Inside a balance's weighing cell a ring magnet stands in a steel pot, under a steel pole plate. The reading drifts with the magnet's temperature, so we must measure it inside the magnet. The three also need a common centre while their adhesive cures. One part should do both.

Heights are from the pot's inner floor. The floor is 5 mm thick, with a 10 mm hole. The magnet reaches from 0 to 12 mm and has a 10.1 mm bore. The pole plate reaches from 12 to 18 mm, with a 10 mm bore. A moving coil's roof passes 1 mm above it. Below the pot about 7 mm is free, for the part's end and the sensor's cable.

The sensor is a probe 3 mm across and 12 mm long, which senses at its tip and goes in from below. The part is bonded in. It must not divert the magnet's flux. 4,000 a year.

Steel would short-circuit the magnet, and plastic would insulate the sensor. Aluminium 6061-T6 is non-magnetic and carries heat well, so the pin takes up the temperature of the magnet round it.

It is turned from bar. The pin is 9.96 mm across: 0.04 mm of play in the pot's and the pole plate's bores centres them and leaves room for adhesive. The magnet has slightly more play.

A head 14 mm across and 2 mm thick stops against the pot's underside, so the depth needs no gauge. The top ends at 17.5 mm, half a millimetre below the plate's face and clear of the coil, with a 0.5 mm chamfer to lead it in.

From below, a 3.1 mm hole runs up to height 7.5. That puts the sensor's tip 1.5 mm past the magnet's mid-height, with aluminium all round it.

The model, in build123d:

```python
"""Magnet core. It centres magnet and pole plate in the pot, leads the coil's heat past the magnet, and holds the sensor in the magnet's middle."""

from build123d import *

UP = (Align.CENTER, Align.CENTER, Align.MIN)
CUT = Mode.SUBTRACT
POT_H = 18
POT_FLOOR = 5
MAGNET_H = 12
CORE_D = 10
CORE_PLAY = 0.04
CORE_HEAD = (14, 2)
SENSOR_D = 3
SENSOR_TIP = MAGNET_H / 2 + 1.5


def rod(d, z0, z1, mode=Mode.ADD):
    with Locations((0, 0, z0)):
        Cylinder(d / 2, z1 - z0, align=UP, mode=mode)


d, thick = CORE_HEAD
with BuildPart() as core:
    rod(CORE_D - CORE_PLAY, -POT_FLOOR, POT_H - 0.5)
    rod(d, -POT_FLOOR - thick, -POT_FLOOR)
    chamfer(core.edges().sort_by(Axis.Z)[-1], 0.5)
    rod(SENSOR_D + 0.1, -POT_FLOOR - thick, SENSOR_TIP, CUT)

result = core.part
```
